A bracket is bolted to the top of an aluminium profile, and we need the loose threaded piece that sits in the profile's slot under each of its two M5 screws. With 1,000 slides a year that makes 2,000 pieces.

All depths are from the profile's top face. The slot's opening is 6 wide between lips 1.6 thick. Beneath them the room is 10.5 wide, with upright sides down to 3.6. From there the sides slope in at 45 degrees to a floor at 6.1. The piece slides in from the profile's open end.

The screw reaches 5.5 deep. The bracket must clamp on the profile's face and not on this piece. The working pull is up to 0.92 kN, and the lips yield at 170 MPa. Dry indoor use.

The lips are the weak side, so length matters more than strength here. Each lip takes half the pull, 460 N, about 1.25 mm from its root. Over 20 mm that bends it with 6 × 23 × 1.25 / 1.6² = 67 MPa. A piece half as long would double that to 135 MPa.

The body is 10 wide and 3.9 thick. Its lower edges are bevelled by 2 mm to follow the slot's slopes, and it stays 0.6 mm off the floor. A neck 5.8 wide rises 1.3 mm between the lips and stops 0.3 mm below the face, so the bracket can't bear on it.

Body and neck together give 5.2 mm of M5 thread, and the screw reaches its end. I mill it from C45 flat bar and blacken it.

The part in build123d (millimetres):

```python
"""Slot nut. For slot 6 of the 20 series; its shoulders under the lips are z = 0."""

from build123d import *

FOOT_SCREW = (5, 10)
SLOT_NUT_L, SLOT_NUT_W, SLOT_NUT_T, SLOT_NUT_BEVEL = 20, 10, 3.9, 2
SLOT_NUT_NECK_W, SLOT_NUT_NECK_H = 5.8, 1.3
UP = (Align.CENTER, Align.CENTER, Align.MIN)
DOWN = (Align.CENTER, Align.CENTER, Align.MAX)

with BuildPart() as nut:
    Box(SLOT_NUT_L, SLOT_NUT_W, SLOT_NUT_T, align=DOWN)
    chamfer(nut.edges().filter_by(Axis.X).group_by(Axis.Z)[0], SLOT_NUT_BEVEL)
    Box(SLOT_NUT_L, SLOT_NUT_NECK_W, SLOT_NUT_NECK_H, align=UP)
    Hole(FOOT_SCREW[0] / 2)

result = nut.part
```
